Inside an extractor's fan cabinet, two horizontal rails carry a 24 kg fan unit on rubber mounts. The rails' rear ends are held by the back wall. This part props the front end of one rail.

- It stands on a 6 mm base plate and bears the rail's underside 281 mm higher.
- Plate and rail each have a 6.5 mm hole to locate the part. The two holes are in line, one above the other. The rail is 2 mm thick, and nothing may stand up above its floor.
- The rail's underside is flat over a width of 42 mm. Beyond that its edges curve upward.
- While the unit is slid in from the front, half its weight, 118 N, may rest on one prop. The motor hangs below the rails, passes between the two props and may knock them.
- In use the unit sways a little sideways on its mounts.
- 800 a year, two in each machine.

The weight hardly matters: 118 N on 135 mm² is under 1 MPa. What the prop needs is stiffness against knocks and sway, so it is a channel of 2 mm DC01, laser cut, folded and welded in place.

Its web is 42 mm wide, the full flat of the rail's underside, and stands across the rails. That is its stiff way against sideways sway. Two 16 mm flanges stiffen it the other way, in which the motor would knock it: they raise the second moment of area from 28 mm⁴ for the bare web to about 3,000.

At each end the web runs on as a peg, 6 mm wide and 1.5 mm long. The pegs drop into the round holes in plate and rail and place the leg, which then only has to be turned square for welding. They end 0.5 mm below the rail's floor, so the mounts slide over them freely.

The model, in OpenSCAD:

```openscad
// Rail leg.

$fn = 96;

SHEET = 1.5;
DECK = 2;
PEG_W = 6;
CASTOR_H = 82;
BASE_T = 6;
FAN_Z = CASTOR_H + BASE_T;
MOTOR_Z = 395;
MOUNT_H = 24;
FAN_RAIL = [50, 16];
FAN_RAIL_Z = MOTOR_Z - MOUNT_H - DECK;

eps = 0.01;

// A block with its two low corners rounded about the hinges of the bends
module bend_outline(half, hinge, r, top) {
    hull() {
        for (side = [-1, 1])
            translate([side * (half - hinge), hinge])
                circle(r);
        translate([-(half - hinge + r), hinge])
            square([2 * (half - hinge + r), top - hinge]);
    }
}

// A sheet with its outside on y = 0 and a flange folded toward +y at each side
module folded(half, depth, height, t = SHEET) {
    linear_extrude(height)
        difference() {
            bend_outline(half, 2 * t, 2 * t, depth);
            bend_outline(half, 2 * t, t, depth + eps);
        }
}

// It props a fan rail's front end, and is pegged into rail and base
module make_rail_leg() {
    width = FAN_RAIL[0];
    depth = FAN_RAIL[1];
    height = FAN_RAIL_Z - FAN_Z;
    half = width / 2 - 2 * DECK;

    union() {
        folded(half, depth, height, DECK);
        translate([0, DECK / 2, height / 2])
            cube([PEG_W, DECK, height + 2 * SHEET], center = true);
    }
}

make_rail_leg();
```
